Pressing this button starts the laser of a handheld welding head, so it must move freely, return by itself and never come out. Heights count from the grip's front face: the switch body, 6.5 × 6 mm, ends at 4.3 mm and has a 3 mm round plunger, reaching up to 7.6 mm, that closes after 1 mm, may travel 1.4 mm at most and returns with 3 N; the housing around it has a 12.2 mm square room up to 7.8 mm, then an opening of 11.2 × 10.2 mm up to 9 mm, with corner radii of 1.6 mm in the room and 2.1 mm in the opening, and the grip's size limit leaves 14 mm in all. A gloved finger may press with 10 N, dust gets in, oil is ruled out because of the optics, and 1,500 buttons a year are wanted.

Acetal slides dry on the housing, where oil is not allowed. At 1,500 a year I mill it from bar, since so simple a block hardly repays a mould.

The flange does the safety work. It is 12 mm square, wider than the opening, so the button cannot fall out. Its thickness sets the stroke: 7.8 − 4.3 − 2.2 = 1.3 mm. That is 0.3 mm past the point where the switch closes and 0.1 mm short of the plunger's limit. With the plunger against the floor of its hole, a hard press of 10 N therefore ends on the switch body and not on its mechanism.

The key is 11 × 10 mm, with 0.1 mm of play on each side. It reaches 12.5 mm from the grip, 3.5 mm beyond the housing, so it can still be felt through a glove. Its top edges are chamfered by 0.5 mm.

A blind hole, 2 mm deep, takes the 3 mm plunger, and the switch's own spring returns the button. The hole is 3.6 mm, so the plunger slips in as far as the floor, and the flange alone keeps the button in. Of the 0.3 mm all round the plunger, the button's own play takes 0.1 mm and leaves 0.2 mm for a switch that sits off centre. A tight hole of 2.9 mm would have to be pressed on, which drives the plunger to its 1.4 mm limit and loads the mechanism. The flange would then meet the switch body with the plunger only 7.6 − 1.4 − 4.3 = 1.9 mm in, so the 0.1 mm in hand would be lost and every hard press would end at the plunger's limit.

CAD program (CadQuery, mm):

```python
"""Trigger button."""

import cadquery as cq

TRIGGER_H = 9
TRIGGER_WALL = 1.2
BUTTON_H = 12.5
STROKE = 1.3
BOARD_T = 0.8
SWITCH_H = 3.5

BUTTON_Z = BOARD_T + SWITCH_H + STROKE
BUTTON_FLANGE_END = TRIGGER_H - TRIGGER_WALL
STEM_SEAT_D = 3.6  # slips over the switch's 3 mm plunger
STEM_SEAT_DEPTH = 2

button_flange = (
    cq.Workplane("XY", origin=(0, 0, BUTTON_Z))
    .rect(12, 12)
    .extrude(BUTTON_FLANGE_END - BUTTON_Z)
    .edges("|Z")
    .fillet(2)
)

button_key = (
    cq.Workplane("XY", origin=(0, 0, BUTTON_FLANGE_END))
    .rect(11, 10)
    .extrude(BUTTON_H - BUTTON_FLANGE_END)
    .edges("|Z")
    .fillet(2)
    .faces(">Z")
    .edges()
    .chamfer(0.5)
)

stem_seat = (
    cq.Workplane("XY", origin=(0, 0, BUTTON_Z))
    .circle(STEM_SEAT_D / 2)
    .extrude(STEM_SEAT_DEPTH)
)

button = button_flange.union(button_key).cut(stem_seat)

result = button
```
